A small button on top of a workstation case works a reset switch on the circuit board beneath. 1,000 a year.

Heights in mm, above the board's top face, all on the switch's axis:
- The switch's plunger is 3.5 across and ends at 11. It moves 0.25 at 5 N and returns by itself.
- The switch body ends at 3.5.
- The cover plate is 1.2 thick, with its outer face at 16 and a hole of 8.5.
- The cap should be flush with the plate, so that it isn't pressed by accident.
- It must not fall out when the case is turned over, nor come off the plunger.
- It goes on before the board is raised under the plate.

At this number a mould isn't worth making, and the shape is round, so I turn it from 6061-T6 bar.

The head is 8 across, a 0.25 gap all round in the plate's hole, with a 0.4 chamfer at the top. Below it a flange 10 across is too wide for the hole and keeps the cap in.

Heights follow from the plunger. A socket 4 across and 2.4 deep sits over its end, so the cap starts at 8.6 and, at 7.4 tall, ends at 16, flush with the plate. The flange is 5.6 high and stops at 14.2, which is 0.6 under the plate. Turned over, the cap drops by that 0.6 and still has 1.8 of socket round the plunger.

Pressed, it moves 0.25 and stays 4.85 clear of the switch body. The plunger alone returns it, so it needs no spring.

The model, in CadQuery:

```python
"""Reset cap. Its lower end lies on z = 0, which is 8.6 above the board's top face."""

import cadquery as cq

RESET_D = 8
CAP_FLANGE, CAP_SOCKET, CAP_BORE, CAP_BODY, CAP_H, CAP_CHAMFER = 10, 2.4, 4, 5.6, 7.4, 0.4  # captive under the cover plate and flush with it, resting on the switch

cap = (
    cq.Workplane("XY")
    .circle(CAP_FLANGE / 2)
    .extrude(CAP_BODY)
    .union(cq.Workplane("XY").circle(RESET_D / 2).extrude(CAP_H))
    .faces(">Z")
    .edges()
    .chamfer(CAP_CHAMFER)
    .cut(cq.Workplane("XY").circle(CAP_BORE / 2).extrude(CAP_SOCKET))
)

result = cap
```
